On top of a robot's vertical arm we need a head that does two jobs: it meets a rubber buffer when the arm overruns downward, and it holds two bulkhead unions, M10 x 1, for 4 mm hoses. Zero is the arm's axis at its top face. The arm has M5 threads at (-5.5, ±9) and (15, ±10) mm and a hollow centred on (4.5, 0) for the lines. The buffer, 28 mm across, stands at (38, 6). It is rated 46 J at its full stroke of 12 mm and has 32 J to take, so it pushes up with about 6.4 kN at the peak. Hoses arrive from the left, beyond a fixed upright that fills x = -53 to -38 from y = 10 rearward; where it meets the buffer the head is 31 mm below the upright's top, and it sinks up to 12 mm further as the buffer gives. 300 robots a year, one head each.

The buffer decides the thickness. It pushes 23 mm outside the nearest screws, and the plate there, less two holes, is 28 mm wide. Its force rises as it is squeezed: 46 J at 12 mm means 7.7 kN there, and 32 J means 6.4 kN at 10 mm. At 8 mm thick that gives 147,000 / 299 = 492 MPa, and S355 yields at 355, so the head would bend in a full overrun. The sheet is therefore 10 mm thick, which gives 147,000 / 467 = 315 MPa. The union holes lie 31 and 49 mm up, so that the nuts stay clear of the bend.

One strip of this sheet does both jobs. It is laser-cut and bent once: the right end reaches x = 48 over the buffer, and the left end runs past the upright to x = -76 and turns up 59 mm to hold the unions. The sheet is S355MC, the grade for cold bending, which at 10 mm takes the inside radius of 12 mm without cracks.

Left of x = -22 the strip is cut back to y = 8, which clears the upright by 2 mm. A 15 mm hole over the arm's hollow passes the lines; whoever chooses the snap bush that lines it is asked for one that suits a wall of 10 mm. Small holes, and those near the bend, are drilled after bending so that they stay round.

The part in CadQuery (millimetres):

```python
"""Runner head, bent from S355MC sheet."""

import cadquery as cq

CLEAR = {3: 3.4, 4: 4.5, 5: 5.5, 6: 6.6, 8: 9, 10: 11, 12: 13.5}
UNION_HOLE = 10.5
ARMS = {"product": dict(length=860, front=-25, rib=(20, 25), void=(0, 16, -21, 11), wall=4, ends=[(-5, -17), (-5, 8), (12.5, 18)], flag=250),
        "runner": dict(length=960, front=-15, rib=(14, 24), void=(-1, 10, -12, 12), wall=3, ends=[(-5.5, -9), (-5.5, 9), (15, -10), (15, 10)], flag=225)}
ARM_HOLE = 15
RUNNER_HEAD_X, RUNNER_HEAD_T, RUNNER_HEAD_H, RUNNER_HEAD_Y, RUNNER_HEAD_R, RUNNER_HEAD_NOTCH = (-76, 48), 10, 59, (-15, 24), 12, (-22, 8)
HEAD_FITTINGS = [(-3.5, 31), (-3.5, 49)]


def block(x, y, z):
    """A box between two values on each axis."""
    return cq.Workplane("XY").box(x[1] - x[0], y[1] - y[0], z[1] - z[0], centered=False).translate((x[0], y[0], z[0]))


a = ARMS["runner"]
back, front = RUNNER_HEAD_X
inside = back + RUNNER_HEAD_T
bend = RUNNER_HEAD_T + RUNNER_HEAD_R  # outer radius

head = (
    cq.Workplane("XZ", origin=(0, RUNNER_HEAD_Y[0], 0))
    .moveTo(front, 0)
    .lineTo(back + bend, 0)
    .tangentArcPoint((back, bend), relative=False)
    .lineTo(back, RUNNER_HEAD_H)
    .lineTo(inside, RUNNER_HEAD_H)
    .lineTo(inside, bend)
    .tangentArcPoint((back + bend, RUNNER_HEAD_T), relative=False)
    .lineTo(front, RUNNER_HEAD_T)
    .close()
    .extrude(RUNNER_HEAD_Y[0] - RUNNER_HEAD_Y[1])
)
head = head.cut(block((back, RUNNER_HEAD_NOTCH[0]), (RUNNER_HEAD_NOTCH[1], RUNNER_HEAD_Y[1]), (0, RUNNER_HEAD_H)))  # clears the upright

top = cq.Workplane("XY", origin=(0, 0, RUNNER_HEAD_T))
head = head.copyWorkplane(top).pushPoints(a["ends"]).hole(CLEAR[5], RUNNER_HEAD_T)
head = head.copyWorkplane(top).pushPoints([(sum(a["void"][:2]) / 2, 0)]).hole(ARM_HOLE, RUNNER_HEAD_T)
head = head.cut(
    cq.Workplane("YZ", origin=(back, 0, 0))
    .pushPoints(HEAD_FITTINGS)
    .circle(UNION_HOLE / 2)
    .extrude(RUNNER_HEAD_T)
)

result = head
```
